Background: the wiring box on the back of a robot's base is open at the top and needs a lid that a fitter can lift straight off. Sizes in mm; x runs rearward from the front row of M6 threads, y from the middle.
- M6 threads in the box's top face: x 0 at y ±110 and ±279; x 88 at y ±279.
- Top face: x −7 to 101, y ±285.
- Opening: x 15 to 87, y ±263.
- Foam tape round the opening stands 2.5 proud and must be pressed flush.
- On the rear wall, a connector plate begins 25 below the top face.
- Dust and splashes, IP54; hands touch the lid in service.
- 300 a year.

The lid has to press foam evenly along 570 mm, yet the rear edge has threads only at its two ends. A flat sheet would bow up between them. I use 3 mm S235 and bend the rear edge down into a 24 mm leg, which stiffens that edge and covers the joint from behind. The leg ends 21 mm below the box's top, so it clears the connector plate by 4 mm.

Laser cutting and one bend need no tool of their own at 300 a year. The six holes are 7 mm for M6, which takes up the error between the bent sheet and the casting. The corners are rounded to 4 mm. The rims of the outer and the inner face both get a 0.5 mm chamfer after bending, all round and along the leg's lower end. Hands meet the outer rim, and fingers close on the inner one when the lid is lifted off: with the outer rim alone broken, they would close on a sharp laser-cut edge.

CAD program (CadQuery, mm):

```python
"""Rear lid. In the finished part x = 0 is the front edge, 8 mm ahead of the front row of threads, and z = 0 is the underside, which lies on the box's top face.
BOX_TOP, REAR_LID and REAR_LID_SCREWS count from the robot base's own origin instead: there the front row is at x = 352 and the box's top face at z = 166."""

import cadquery as cq

EDGE_BREAK = 0.5  # on cut edges that a hand can meet


def grid(us, vs):
    return tuple((u, v) for u in us for v in vs)


BOX_TOP = 166
LID_T = 3
REAR_LID = (459, 344, -286, 286, 145)
REAR_LID_SCREWS = grid((352, 440), (-279, 279)) + grid((352,), (-110, 110))
BEND_RADIUS = 3  # inside
LID_CORNER = 4

length = REAR_LID[0] - REAR_LID[1]
bottom = REAR_LID[4] - BOX_TOP
bend = length - LID_T - BEND_RADIUS  # where the bend starts

result = (
    cq.Workplane("XZ")
    .lineTo(bend, 0)
    .tangentArcPoint((length - LID_T, -BEND_RADIUS), relative=False)
    .lineTo(length - LID_T, bottom)
    .lineTo(length, bottom)
    .lineTo(length, -BEND_RADIUS)
    .tangentArcPoint((bend, LID_T), relative=False)
    .lineTo(0, LID_T)
    .close()
    .extrude(REAR_LID[3], both=True)
    .edges("(|Z and <X) or (|X and <Z)")
    .fillet(LID_CORNER)
    .faces(">Z")
    .workplane(origin=(0, 0, 0))
    .pushPoints([(x - REAR_LID[1], y) for x, y in REAR_LID_SCREWS])
    .hole(7)
    .faces("<X")
    .edges("|Y")
    .chamfer(EDGE_BREAK)  # runs on round the whole outer rim, and round the inner one
)
```
